A hinged canopy covers a drone's batteries. Keep rain out between its rim and the flat deck below.

Datum: body centre, nose toward −y; the outline is symmetrical about x = 0.

- The closed rim stands 2.5 mm above the deck.
- Rim outline, outer edge: (65, −216), (103, −153), (125, −131), (140, −131), then a round corner through (147.1, −129.6) and (149.5, −128) to (150.8, −126), (150.8, −74). Then an oval bulge, centred on (146, 12) with half axes 37 and 87. Then (150.8, 98), (150.8, 128), a round corner through (149.5, 130) and (147.1, 131.6) to (140, 133), (129, 133), (103, 196), (65, 216).
- Beside these round corners the deck ends on straight lines, from (162.8, −94) to (138, −157) and from (162.8, 94) to (138, 157).
- The rim's wall is 2 mm thick.
- Two hinge leaves, 40 mm wide, lie on the deck at x = ±40, from the nose edge back to y = −200. A separate strip seals the top of each.
- One hand must close the canopy.
- Yearly need: 300.

A light push has to close the seal, so it is soft closed-cell foam. The sheet is 4 mm thick and closes to 2.5 mm under the rim. The outline is long and irregular but flat, so a laser cuts it in one piece, with no corner joints to leak.

At nose and tail the band follows the rim, from 1 mm outside its edge to 6 mm inside. The 2 mm wall therefore still lands on foam there if the canopy sits a little off.

With the rim given above, the sides miss this. The rim stands at x = ±150.8, and the foam ends at ±150.5. At the four round corners the wall passes up to 0.2 mm outside the foam, and rain gets in. Wider foam would not mend it, as the deck ends only 0.6 mm outside the wall's inner face at the two rear corners. The canopy's designer is therefore asked to bring the rim in to the foam's line before either part is made: its sides by 1.3 mm to x = ±149.5, and its corners by about 3 mm, onto straight cuts from (±143.5, −131) to (±149.5, −123) and from (±149.5, 125) to (±143.5, 133). The ring is drawn to suit that rim, and reaches 1 mm outside its sides and cuts, as at nose and tail. At the ends of the bulge it stops up to 0.5 mm inside the rim's outer edge, which leaves 1.5 mm of the wall on foam. On a canopy without the change, the corners leak.

The hinge leaves break the line at the nose. There the ring has two notches, 40.2 mm wide, and a 6 mm band runs round behind each leaf. This band is not squeezed by the rim; it stands as a 4 mm dam against water that creeps in along the leaf. The separate strips close the gap above the leaves.

The ring is glued to the deck, so it stays in place when the canopy opens.

The model, in CadQuery:

```python
"""Gasket. A ring under the canopy's rim that goes round behind the two hinge leaves."""

import math
import cadquery as cq

DECK_Z = 520
CANOPY_Z = 522.5
CANOPY_ROWS = {
    65: [(-216, CANOPY_Z), (-243, 543), (-270, 566), (-279, 595), (-269, 611), (-222, 624), (-100, 642), (20, 658), (90, 653), (190, 625), (210, 600), (214, 565), (216, CANOPY_Z)],
    103: [(-153, CANOPY_Z), (-174, 542), (-197, 569), (-209, 596), (-201, 614), (-165, 626), (-80, 640), (22, 652), (85, 647), (165, 621), (190, 595), (194, 563), (196, CANOPY_Z)],
    130: [(-126, CANOPY_Z), (-127, 542), (-127, 562), (-126, 579), (-117, 595), (-85, 606), (-35, 614), (25, 619), (68, 616), (110, 602), (126, 584), (129, 560), (130, CANOPY_Z)],
}
CHEEK = [(-131, CANOPY_Z), (-130.5, 542), (-130, 562), (-128.5, 581), (-119, 598), (-86, 610), (-35, 618), (25, 622), (69, 619), (112, 605), (129, 585), (132, 560), (133, CANOPY_Z)]
CHEEK_X = 151
BLISTER_AT, BLISTER = (146, 12, 512), (37, 87, 89)
GASKET_T = 4
GASKET_OUT = 1
GASKET_IN = 6
LID_HINGE_X = 40
LID_HINGE_L = 40
LID_LEAF = 20
LID_KNUCKLE_R = 2.5


def outline(points, radius):
    """A plate through corners (x, y), rounded to the radius."""
    return cq.Workplane("XY").polyline(points).close().extrude(GASKET_T).edges("|Z").fillet(radius)


def inset(points, by):
    """An anticlockwise polygon with every side moved inward."""
    moved = []
    for before, here, after in zip(points[-1:] + points[:-1], points, points[1:] + points[:1]):
        a, b = (cq.Vector(here) - cq.Vector(before)).normalized(), (cq.Vector(after) - cq.Vector(here)).normalized()
        shift = cq.Vector(-a.y - b.y, a.x + b.x) * (by / (1 + a.dot(b)))
        moved.append((here[0] + shift.x, here[1] + shift.y))
    return moved


def both_sides(points):
    """Points on the +x side, followed by their mirror images."""
    return points + [(-x, y) for x, y in reversed(points)]


def gasket_plan():
    """The canopy's footprint."""
    (x1, band), (x2, facet), _ = CANOPY_ROWS.items()
    side = CHEEK_X - 1.5  # the line to which the rim's sides are to come in
    blister = [(BLISTER_AT[0] + BLISTER[0] * math.cos(t), BLISTER_AT[1] + BLISTER[1] * math.sin(t)) for t in (math.radians(a) for a in range(-60, 61, 15))]
    return both_sides([(x1, band[0][0]), (x2, facet[0][0]), (125, CHEEK[0][0]), (side - 6, CHEEK[0][0]), (side, CHEEK[0][0] + 8), (side, BLISTER_AT[1] - BLISTER[1]), *blister,
                       (side, BLISTER_AT[1] + BLISTER[1]), (side, CHEEK[-1][0] - 8), (side - 6, CHEEK[-1][0]), (129, CHEEK[-1][0]), (x2, facet[-1][0]), (x1, band[-1][0])])


def lid_hinge():
    """The canopy's hinge axis (y, z), hidden under the nose."""
    foot, knee = (cq.Vector(p) for p in CANOPY_ROWS[65][:2])
    chin = (knee - foot).normalized()
    on_chin = foot + cq.Vector(-chin.y, chin.x) * LID_KNUCKLE_R
    axis = on_chin + chin * ((DECK_Z + LID_KNUCKLE_R - on_chin.y) / chin.y)
    return axis.x, axis.y


def hinge_pads(length, width, radius):
    """A rounded rectangular plate at each hinge."""
    return cq.Workplane("XY").pushPoints(hinges).rect(length, width).extrude(GASKET_T).edges("|Z").fillet(radius)


hinges, notch = [(x, lid_hinge()[0]) for x in (-LID_HINGE_X, LID_HINGE_X)], (LID_HINGE_L + 0.2, 2 * LID_LEAF + 2)
opening = outline(inset(gasket_plan(), GASKET_IN), 3).cut(hinge_pads(*(side + 2 * GASKET_IN for side in notch), GASKET_IN))

result = outline(inset(gasket_plan(), -GASKET_OUT), 4).cut(opening).cut(hinge_pads(*notch, 1))
```
